A light plunger presses a loosened watch hand down so that it can't jump away. Its stem runs up the middle of the tool. Heights are from the upper face of the thin plate that carries it.

- Plate: 0.08 mm thick, with a 0.9 mm hole. The stem slides up through it but must not drop out.
- Tip: a bored brass piece, crimped on below. The floor of its bore is 13.6 mm down.
- Coil: 1.4 mm inside, between tip and plate.
- Upper guide: a channel 1.0 x 1.0 mm, from 43.0 to 49.2 mm up, with a round end. The stem stops there after rising about 2 mm.
- The plate, with the stem on it, can sink 2.9 mm. The stem must not leave the channel.
- Load: at most 0.8 N along it.
- It is threaded through plate and coil before it is secured.
- 20,000 a year; light oil, indoors.

Straightened 0.8 mm steel wire (C45), cut to length and blackened, does this with no machining. It has 0.1 mm of play in the plate's hole, 0.2 mm in the channel, and clears the inside of the coil.

The wire is 60.6 mm long. From the floor of the tip's bore it reaches 47.0 mm above the plate. That is 2.2 mm short of the peak of the channel's round end, which the wire's corners meet after about 2 mm. With the plate 2.9 mm lower, about 1.1 mm is still in the channel.

To keep it from dropping through, the wire is pinched flat just above the plate, over a length of 1.2 mm. The flat is 1.5 mm wide and about 0.34 mm thick, the same section as the round wire, and can't pass the 0.9 mm hole. Pinching comes after threading, so no separate collar is needed.

CAD program (CadQuery, mm):

```python
"""Plunger wire, upright: z = 0 is its lower end, on the floor of the tip's bore, and the plate's upper face is at z = 13.64.

WIRE_TOP and the constants that end in _Y are heights above the tool's jaws.
"""

from math import pi
import cadquery as cq

YOKE_T = 0.08
YOKE_Y = 17.0
WIRE_D = 0.8
WIRE_TOP = 64.0
PINCH_W, PINCH_L = 1.5, 1.2  # a flat on the wire, which rests on the plate (the yoke, in the names here)
TIP_Y = 2.0
TIP_L = 3.2
TIP_BORE_DEPTH = 1.8
COIL_Y = TIP_Y + TIP_L
WIRE_Y = COIL_Y - TIP_BORE_DEPTH
PINCH_Y = YOKE_Y + YOKE_T / 2

result = (
    cq.Workplane("XY")
    .circle(WIRE_D / 2)
    .extrude(PINCH_Y - WIRE_Y)
    .faces(">Z")
    .workplane()
    .rect(PINCH_W, pi * WIRE_D**2 / 4 / PINCH_W)
    .extrude(PINCH_L)
    .faces(">Z")
    .workplane()
    .circle(WIRE_D / 2)
    .extrude(WIRE_TOP - PINCH_Y - PINCH_L)
)
```
